A pet feeder sorts dry treats of 6 to 10 mm into portions, and pushes one at a time round to a drop hole. This is the turning piece. Datum: its axis, with z = 0 on the tray's floor.

- At least four portions ready, each 3 cm³ or more; 20 g in all.
- Room: radius 29.5 mm, ceiling at z = 13.
- Shaft: 5 mm with two flats 3 mm apart, from z = -2.5 to its end at 3.5; 0.034 N m.
- A collar on the floor round the shaft: outside 11.4 mm, 2 mm high; its 9 mm bore runs on down to z = -5.
- The drop hole, a 60 degree sector, is centred on -x. A reflective sensor looks up through the floor at a radius of 7.5 mm on +y, and must see each portion arrive.
- The owner lifts it out by hand and washes it.
- 30,000 a year.

Six pockets of 60 degrees match the drop hole. One stands over it, so five can be filled. At 11.5 mm high, between radii of 10 and 27.5 mm, each holds about 3.7 cm³. PP is cheap, tough, and stands washing.

The rotor is 58 mm across and rides 0.5 mm over the floor, resting on the shaft's end. Its two-flat bore grips 4.8 mm of shaft. The ceiling is only 1 mm above, so it can't jump off while the lid is shut, yet it lifts straight out. The 8 mm hub dips into the collar, which keeps crumbs from the shaft. Pushing 20 g round takes about 0.002 N m, so the drive has plenty left.

The middle is closed on top and hollow below. In it, one flag stands in line with each vane, where no treat can cover the sensor. When a flag is over +y, a pocket is centred on -x.

The model, in build123d:

```python
"""Treat rotor, about its axis. The tray's floor, the brief's z = 0, lies at z = 33 here."""

import math
from build123d import *

THIN = 1.5  # inner walls
RIB = 1.2
DRAFT = 0.6
SLIP = 0.1  # play across a moulded bore on its steel shaft
POCKETS = 6
ROTOR_R, ROTOR_CONE_R, ROTOR_HIGH, ROTOR_HUB = 29, 10, 11.5, 8
TRAY_Z = 33
ROTOR_GAP = 0.5
STEPPER_Z = 26.5
STEPPER_SHAFT = 5
STEPPER_FLATS = 3
STEPPER_SHAFT_L = 10
STEPPER_FLATS_L = 6
STEPPER_SPIGOT = 9
Z = Vector(0, 0, 1)


def slope(degrees):
    return math.tan(math.radians(degrees))


def post(d, tip, root, at=(0, 0), draft=DRAFT):
    """A round boss, or the pin that cores a hole: d across at its tip, and wider toward its root."""
    way = math.copysign(1, root - tip)
    plane = Plane((*at, tip), x_dir=(0.6, 0.8, 0), z_dir=Z * way)
    if not draft:
        return Solid.make_cylinder(d / 2, abs(root - tip), plane)
    return Solid.make_cone(d / 2, d / 2 + abs(root - tip) * slope(draft), abs(root - tip), plane)


def block(size, tip, root, at=(0, 0), corner=0.0, draft=DRAFT):
    """A rib, pad or pocket: size at its tip, and wider toward its root."""
    with BuildPart() as solid:
        for z, grow in ((tip, 0), (root, abs(root - tip) * slope(draft))):
            with BuildSketch(Plane.XY.offset(z)), Locations(at):
                if corner:
                    RectangleRounded(size[0] + 2 * grow, size[1] + 2 * grow, corner + grow)
                else:
                    Rectangle(size[0] + 2 * grow, size[1] + 2 * grow)
        loft(ruled=True)
    return solid.part.solid()


low = TRAY_Z + ROTOR_GAP
top, seat = low + ROTOR_HIGH, STEPPER_Z + STEPPER_SHAFT_L
with BuildPart() as rotor:
    add(post(2 * ROTOR_R - 0.4, top, low, draft=1) - post(2 * (ROTOR_R - THIN) - 0.2, low, top, draft=1))
    with PolarLocations(0, POCKETS, 180 / POCKETS):
        add(block((ROTOR_R - ROTOR_CONE_R + 0.2, RIB), top, low, ((ROTOR_R + ROTOR_CONE_R) / 2 - 0.9, 0), draft=1))
    add(post(2 * ROTOR_CONE_R - 0.4, top, low, draft=1))
    add(post(2 * (ROTOR_CONE_R - RIB) - 0.4, top - THIN, low, draft=1), mode=Mode.SUBTRACT)
    # In the closed middle, a flag for the index sensor stands in line with each vane
    flag = STEPPER_SPIGOT / 2 + RIB + ROTOR_GAP + 0.1
    with PolarLocations(0, POCKETS, 180 / POCKETS):
        add(block((ROTOR_CONE_R - 0.8 - flag, THIN), low, top - 1, ((ROTOR_CONE_R - 0.8 + flag) / 2, 0)))
    add(post(ROTOR_HUB, TRAY_Z - THIN + 0.2, top - 1, draft=1))
    add(post(STEPPER_SHAFT, seat + THIN, top, draft=1), mode=Mode.SUBTRACT)
    # Bore for the stepper's two flats: the rotor lies on the shaft's end, and lifts out for washing
    with BuildSketch(Plane.XY.offset(seat)):
        Circle((STEPPER_SHAFT + SLIP) / 2)
        Rectangle(STEPPER_FLATS + SLIP, STEPPER_SHAFT + 1, mode=Mode.INTERSECT)
    extrude(amount=-STEPPER_FLATS_L, mode=Mode.SUBTRACT)

result = rotor.part
```
